Each front arm of a mini drone is open below. This part closes it, carries the lower rotor bush and holds the arm's end off the floor. The two arms are mirror images; we need 200,000 covers a year. Datum: rotor axis, height 0 at the arm's lower edge, +x outward.

- Floor: height -24.4.
- Arm opening: 7.1 mm wide back to x = -35.5, and 6.35 mm radius round the axis, narrowing to a nose of 4.45 mm radius round x = 3.9.
- Arm bosses with 1.1 mm pilots face down at height 2.6, at (-6.7, ±4.9), in 4 mm pockets, and at (-28.6, 0).
- A ledge in the arm's nose, top at height 7, has an opening 2.8 mm wide from x = 5.65 to 7.55.
- Bush: 3.5 x 2 mm, top at 1.2.
- Crown wheel, turning above the bush: 6 mm radius, underside at height 1.9.
- Motor: 7 mm, axis at height 5.2, x = -8.4 to -24.9, pressed up by a foam pad 0.5 mm thick when squeezed.

In a bad landing the foot takes 10 N, upward or toward the body.

Plate and leg are one ABS moulding, and everything is symmetrical about the arm's line, so one mould serves both sides.

The leg tapers by 2.1 degrees a side. A slide hollows its back, which saves mass and avoids a thick lump that would sink. The remaining channel section sees 10 N x 21.6 mm at its top: about 10 MPa of tension in front and 14 MPa of compression at its back edges, where ABS yields at about 40.

An inward push also tips the cover: 10 N x 23.4 mm over the 14.5 mm from the front screws to the nose is 16 N downward. A hook snaps over the arm's ledge and takes it. Three countersunk 1.4 mm screws hold the rest, and a web ties the two front sleeves together.

The plate is 1.2 mm thick, which leaves the 0.5 mm for the squeezed pad. Two saddles stand 0.1 mm off the motor and catch it in a hard landing. A shallow dish under the axis makes room for the bush.

CAD program (build123d, mm):

```python
"""Leg cover."""

import functools
import math
from build123d import *

WALL = 1  # ABS walls and ribs
DRAFT = 0.7  # degrees
PLAY = 0.1  # a side, between mouldings
THROUGH = 1.6
SUNK_HEAD = 2.5
SUNK_BY = 0.15
FRONT = dict(hinge=(17.5, -21.5), level=24.4, reach=51, offset=2.2, sweep=-34, fold=122, flare=-41, step=-38, slant=27, lean=35, heel=-35.5, notch=144)
BEAM_W = 9.2
BEAM_WALL = 1.05  # leaves just the motor's diameter inside
COVER_T = 1.2
POD_R = 7.4
POD_NOSE_R = 5.5
POD_NOSE_AT = 3.9
POD_H = 11
GUARD_LEVEL = 7
EAR_AT = (-6.7, 4.9)
EAR_D = 3.8
EAR_H = 2.6
EAR_WEB = 2.6  # ties the two ears across the cover
COVER_SCREW_AT = -28.6
HOOK_X = (6.2, 7.5)  # a hook holds the cover at the arm's nose: its back and front
HOOK_W = 2.6
HOOK_BARB = (0.55, 1.2)  # reach and height
DISH_DEEP = 1.8
DISH_R = 6.9
DISH_BEVEL = 1.1
LEG = [(0, -3.8, 1.5), (4, -3.5, 2.5), (6.7, -1.5, 1.6), (6.7, 1.5, 1.6), (4, 3.5, 2.5), (0, 3.8, 1.5)]
LEG_TAPER = 2.1
LEG_CHANNEL = (4.6, 1.7, 11)  # its floor, half its width there, and the flare of its sides
LEG_TOE_R = 0.45
MOTOR_D = 7  # coreless motor 716
MOTOR_L = 16.5
MOTOR_FACE = -8.4
MOTOR_Z = 5.2
MOTOR_RESTS = (-10.3, -23)  # saddles on the cover
GRIP = 0.04  # interference of the bush, which is also trapped between its seat and the rotor
BUSH_D = 3.5
BUSH_L = 2
BUSH_Z = (-0.8, 8.4)


def tan(degrees):
    return math.tan(math.radians(degrees))


def both(half):
    """An outline from its +x half."""
    return [*half, *[(-p[0], *p[1:]) for p in reversed(half)]]


def box(x0, x1, y0, y1, radius=0):
    return [(x0, y0, radius), (x1, y0, radius), (x1, y1, radius), (x0, y1, radius)]


def outline(points, inset=0):
    """The face inside anticlockwise corners (x, y, radius); inset moves all sides in, or each by its own amount."""
    count = len(points)
    insets = inset if isinstance(inset, list) else [inset] * count
    spots = [Vector(p[0], p[1]) for p in points]
    ways = [(spots[(k + 1) % count] - spots[k]).normalized() for k in range(count)]
    corners = []
    for k, point in enumerate(points):
        come, go = ways[k - 1], ways[k]
        turn = come.cross(go).Z
        tip = spots[k] + (go * insets[k - 1] - come * insets[k]) / turn
        radius = point[2] if len(point) > 2 else 0
        if radius:
            radius = max(radius - math.copysign(1, turn) * insets[k], 0.2)
            back = radius * abs(turn) / (1 + come.dot(go))
            inward = (go - come).normalized()
            corners.append([tip - come * back, tip + inward * (math.hypot(radius, back) - radius), tip + go * back])
        else:
            corners.append([tip])
    edges = []
    for corner, following in zip(corners, corners[1:] + corners[:1]):
        if len(corner) == 3:
            edges.append(Edge.make_three_point_arc(*corner))
        edges.append(Edge.make_line(corner[-1], following[0]))
    return Face(Wire(edges))


def prism(shape, z0, z1, draft=0, inset=0, plane=Plane.XY):
    """An outline drawn at z0 and run to z1, leaning in by draft (one angle, or one for each side). shape: corners, or a function of the inset."""
    draw = shape if callable(shape) else functools.partial(outline, shape)
    with BuildPart() as solid:
        start = plane.offset(z0) * draw(inset)
        if draft:
            far = [inset + tan(d) * abs(z1 - z0) for d in draft] if isinstance(draft, tuple) else inset + tan(draft) * abs(z1 - z0)
            loft([start, plane.offset(z1) * draw(far)], ruled=True)
        else:
            extrude(start, z1 - z0, dir=plane.z_dir)
    return solid.part


def posts(spots, d, z0, z1, draft=DRAFT, plane=Plane.XY):
    """Round bosses or holes, d across at z0 and narrowing toward z1."""
    way = plane.z_dir * math.copysign(1, z1 - z0)
    places = [Plane(plane.from_local_coords((*spot, z0)), x_dir=plane.x_dir, z_dir=way) for spot in spots]
    if draft:
        return [Solid.make_cone(d / 2, d / 2 - tan(draft) * abs(z1 - z0), abs(z1 - z0), place) for place in places]
    return [Solid.make_cylinder(d / 2, abs(z1 - z0), place) for place in places]


ACROSS = Plane.YZ  # side views: (y, z), run along x
BESIDE = Plane.XZ  # an arm's side view: (x, z), run along -y
ORIGIN = [(0, 0)]


def pod_plan(inset):
    big, small = POD_R - inset, POD_NOSE_R - inset
    c = (POD_R - POD_NOSE_R) / POD_NOSE_AT
    s = math.sqrt(1 - c * c)
    a, b = (big * c, big * s), (POD_NOSE_AT + small * c, small * s)
    return Face(Wire([
        Edge.make_three_point_arc(a, (-big, 0), (a[0], -a[1])), Edge.make_line((a[0], -a[1]), (b[0], -b[1])),
        Edge.make_three_point_arc((b[0], -b[1]), (POD_NOSE_AT + small, 0), b), Edge.make_line(b, a)]))


def motor_room(fit):
    return posts([(0, MOTOR_Z)], MOTOR_D + fit, MOTOR_FACE, MOTOR_FACE - MOTOR_L, 0, ACROSS)


EARS = [(EAR_AT[0], way * EAR_AT[1]) for way in (1, -1)]
COVER_SCREW = [(COVER_SCREW_AT, 0)]


def hook():
    """Snaps onto the ledge in the arm's nose, and takes the pull when a leg is knocked toward the body."""
    (back, front), (reach, height), seat = HOOK_X, HOOK_BARB, GUARD_LEVEL + 0.02
    side = [(back, 0), (front, 0), (front + reach, seat - 1), (front + reach, seat + 0.2), (front - 0.3, seat + height), (back + 0.3, seat + height), (back, COVER_T)]
    with BuildPart() as part:
        add(prism(side, -HOOK_W, HOOK_W, plane=BESIDE))
        add(prism(box(0, 2 * POD_R, -HOOK_W / 2, HOOK_W / 2), 0, POD_H, 0.5), mode=Mode.INTERSECT)
    return part.part


def under_barb():
    half = HOOK_W / 2 + PLAY
    return prism(box(HOOK_X[1], 2 * POD_R, -half, half), GUARD_LEVEL + 0.02, -1, -0.5)


def arm_cover(arm):
    """The plate that closes an arm from below and carries the motor's pad and the lower bush."""
    half = BEAM_W / 2 - BEAM_WALL - PLAY
    with BuildPart() as cover:
        add(prism(box(arm["heel"], 0, -half, half), 0, COVER_T, DRAFT))
        add(prism(pod_plan, 0, COVER_T, DRAFT, BEAM_WALL + PLAY))
        add(posts(ORIGIN, 2 * DISH_R, 0, DISH_BEVEL - DISH_DEEP, 0) + posts(ORIGIN, 2 * DISH_R, DISH_BEVEL - DISH_DEEP, -DISH_DEEP, 45))
        add(posts(ORIGIN, 2 * (DISH_R - DISH_BEVEL) - 1.4, BUSH_Z[0], COVER_T + 0.1, -5), mode=Mode.SUBTRACT)
        add(posts(ORIGIN, BUSH_D + 2 * WALL, BUSH_Z[0], BUSH_Z[0] + BUSH_L - 0.2))
        add(posts(ORIGIN, BUSH_D - GRIP, BUSH_Z[0], BUSH_Z[0] + BUSH_L, 0), mode=Mode.SUBTRACT)
        add(posts(EARS + COVER_SCREW, EAR_D, 0, EAR_H - 0.3, 0) + posts(EARS + COVER_SCREW, EAR_D, EAR_H - 0.3, EAR_H, 45))
        add(prism(box(EAR_AT[0] - EAR_WEB / 2, EAR_AT[0] + EAR_WEB / 2, -EAR_AT[1], EAR_AT[1]), 0, COVER_T + 0.5, DRAFT))
        # The hook, and the notch under its barb through which the mould reaches
        add(hook())
        add(under_barb(), mode=Mode.SUBTRACT)
        # Saddles that catch the motor in a hard landing
        add([prism(box(x - WALL / 2, x + WALL / 2, -half + 0.4, half - 0.4), COVER_T, MOTOR_Z - 2, DRAFT) for x in MOTOR_RESTS])
        add(motor_room(2 * PLAY), mode=Mode.SUBTRACT)
    return cover.part


def cover_screw_seats():
    spots, mouth = EARS + COVER_SCREW, SUNK_HEAD + 2 * SUNK_BY
    return posts(spots, mouth, 0, mouth / 2 - 0.5, 45) + posts(spots, THROUGH, 0, EAR_H, 0)


def leg_channel(mouth=-1.5):
    """The hollow in the back of a leg."""
    top, sole = -DISH_DEEP - 0.3, COVER_T - FRONT["level"]
    floor, half, flare = LEG_CHANNEL
    sections = []
    for x in (floor, mouth):
        wide, rise = half + (floor - x) * tan(flare), (floor - x) * tan(DRAFT)
        narrow = wide - (top - sole) * tan(LEG_TAPER)
        sections.append(ACROSS.offset(x) * outline(both([(narrow, sole - rise), (wide, top + rise)])))
    with BuildPart() as channel:
        loft(sections, ruled=True)
    return channel.part


with BuildPart() as leg:
    add(prism(LEG, 0, -FRONT["level"], LEG_TAPER))
    fillet(leg.faces().sort_by(Axis.Z)[0].edges(), LEG_TOE_R)
    add(posts(ORIGIN, 2 * (DISH_R - DISH_BEVEL) - 0.4, -DISH_DEEP + 0.3, 1, 0), mode=Mode.SUBTRACT)
    add(arm_cover(FRONT))
    add([leg_channel(), *cover_screw_seats()], mode=Mode.SUBTRACT)

result = leg.part
```
